At the centre of a drone's two-bladed propeller, a block joins two blade plates to the pin on which the whole propeller rocks. With the datum at its centre, x along the blades and z up, the plates lie 16 mm apart and have 5.5 mm holes at x = ±13. The 10 mm pin runs along y in two pressed-in flanged bushes, 12 mm outside and 11 mm long with flanges 1 mm thick, between ears whose inner faces are 45 mm apart. It rocks up to 5 degrees each way, once a turn, with little side play. The blades' round roots begin at x = ±27. Full thrust brings 440 N of lift and 30 N m of torque about z. The propeller works in spray and dust, and 48,000 blocks are needed a year.

Everything on this piece is either a constant section or a straight hole, so it is an extruded 6061-T6 bar, 38 x 16 mm with 2 mm corners, sawn to length, drilled and reamed. No milling is needed: the 16 mm height that spaces the plates comes straight from the extrusion.

The length along the pin is 42.5 mm. With both flanges that makes 44.5 mm, which leaves 0.5 mm of play in all between the ears. It also sets the bushes as far apart as they can go, about 31 mm between centres. Torque then loads each with 30 N m / 0.031 m, nearly 1 kN, or about 9 MPa on the bush.

The 12 mm bore is reamed right through, so both bushes line up; 2 mm of metal remains above and below it. Two 5.1 mm holes at x = ±13 fit M5 screws closely and clear the bore by 4.4 mm. At 38 mm long the block stays 8 mm clear of each blade root.

The model, in build123d:

```python
"""Clamp block."""

import math
from collections import namedtuple
from functools import cache
from build123d import *

DOWN = (0, 0, -1)
BOTH = (1, -1)
DRAFT = 1
PITCH = {3: 0.5, 4: 0.7, 5: 0.8, 6: 1, 8: 1.25}  # ISO metric coarse
Drilled = namedtuple("Drilled", "at along d depth kind", defaults=[""])  # kind: tap, blind tap, ream
BUSH_D = 12
ROOT_T = 12
WASHER_T = 2
ROCKER_BOLT = 13
ROCKER_W = 42.5
CUT = Mode.SUBTRACT
SIDE = Plane.XZ


def outline(corners):
    """A closed wire through corners (u, v) or (u, v, radius)."""
    points, runs = [Vector(c[0], c[1]) for c in corners], []
    for k, corner in enumerate(corners):
        here, radius = points[k], corner[2] if len(corner) > 2 else 0
        if radius <= 0:
            runs.append([here])
            continue
        back, on = (points[k - 1] - here).normalized(), (points[(k + 1) % len(points)] - here).normalized()
        half = math.acos(back.dot(on)) / 2
        reach = radius / math.tan(half)
        runs.append([here + back * reach, here + (back + on).normalized() * (radius / math.sin(half) - radius), here + on * reach])
    edges = []
    for run, following in zip(runs, runs[1:] + runs[:1]):
        if len(run) == 3:
            edges.append(Edge.make_three_point_arc(*run))
        if (following[0] - run[-1]).length > 1e-6:
            edges.append(Edge.make_line(run[-1], following[0]))
    return Wire(edges)


def sketch(corners, plane=Plane.XY, at=0):
    return plane.offset(at) * Face(outline(corners))


def inset(corners, by):
    """The same outline, every side moved in by that much."""
    points = [Vector(c[0], c[1]) for c in corners]
    hand = math.copysign(1, sum(a.cross(b).Z for a, b in zip(points, points[1:] + points[:1])))
    moved = []
    for k, corner in enumerate(corners):
        a, b = (points[k] - points[k - 1]).normalized(), (points[(k + 1) % len(points)] - points[k]).normalized()
        point = points[k] + Vector(-a.Y - b.Y, a.X + b.X) * (hand * by / (1 + a.dot(b)))
        radius = corner[2] if len(corner) > 2 else 0
        moved.append((point.X, point.Y, radius and max(radius - by * math.copysign(1, hand * a.cross(b).Z), 0.3)))
    return moved


def rect(u0, u1, v0, v1, radius=0):
    return [(u0, v0, radius), (u1, v0, radius), (u1, v1, radius), (u0, v1, radius)]


def centred(width, height, radius=0, at=(0, 0)):
    return rect(at[0] - width / 2, at[0] + width / 2, at[1] - height / 2, at[1] + height / 2, radius)


def lean(length, draft=DRAFT):
    return abs(length) * math.tan(math.radians(draft))


def pad(corners, start, end, draft=0, plane=Plane.XY, mode=Mode.ADD):
    """Extrudes an outline from start to end; with draft it narrows on the way."""
    if draft:
        loft([sketch(corners, plane, start), sketch(inset(corners, lean(end - start, draft)), plane, end)], ruled=True, mode=mode)
    else:
        extrude(sketch(corners, plane, start), amount=end - start, dir=plane.z_dir, mode=mode)


CENTRE = [(0, 0)]


def drill(holes):
    """Drilled holes. A thread is plain at its major diameter; under a blind one the drill goes three pitches on."""
    tools = []
    for hole in holes:
        r, profile = hole.d / 2, [(0, hole.depth)]
        if hole.kind == "blind tap":
            core, deep = r - PITCH[hole.d] / 2, hole.depth + 3 * PITCH[hole.d]
            profile = [(core, hole.depth), (core, deep), (0, deep + 0.6 * core)]
        section = sketch([(0, -0.5), (r, -0.5), (r, hole.depth), *profile], SIDE)
        tools.append(Plane(hole.at, z_dir=hole.along) * Solid.revolve(section, 360, Axis.Z))
    add(tools, mode=CUT)


def across(places, half, d, kind=""):
    """Holes along y, right through a piece that is 2 x half wide, at (x, z). Slender ones are drilled from both sides."""
    sides, depth = (BOTH, half + 0.5) if half > 4.5 * d else ((1,), 2 * half + 1)
    return [Drilled((x, y * half, z), (0, -y, 0), d, depth, kind) for x, z in places for y in sides]


def downward(places, top, d, depth, kind=""):
    return [Drilled((x, y, top), DOWN, d, depth, kind) for x, y in places]


CLAMP_GAP = ROOT_T + 2 * WASHER_T
ROCKER_SECTION = centred(38, CLAMP_GAP, 2)
ROCKER_BOLTS = [(x * ROCKER_BOLT, 0) for x in BOTH]
ROCKER_HOLES = across(CENTRE, ROCKER_W / 2, BUSH_D, "ream") + downward(ROCKER_BOLTS, CLAMP_GAP / 2, 5.1, CLAMP_GAP + 1)


@cache
def make_clamp_block():
    with BuildPart() as block:
        pad(ROCKER_SECTION, -ROCKER_W / 2, ROCKER_W / 2, plane=SIDE)
        drill(ROCKER_HOLES)
    return block.part


result = make_clamp_block()
```
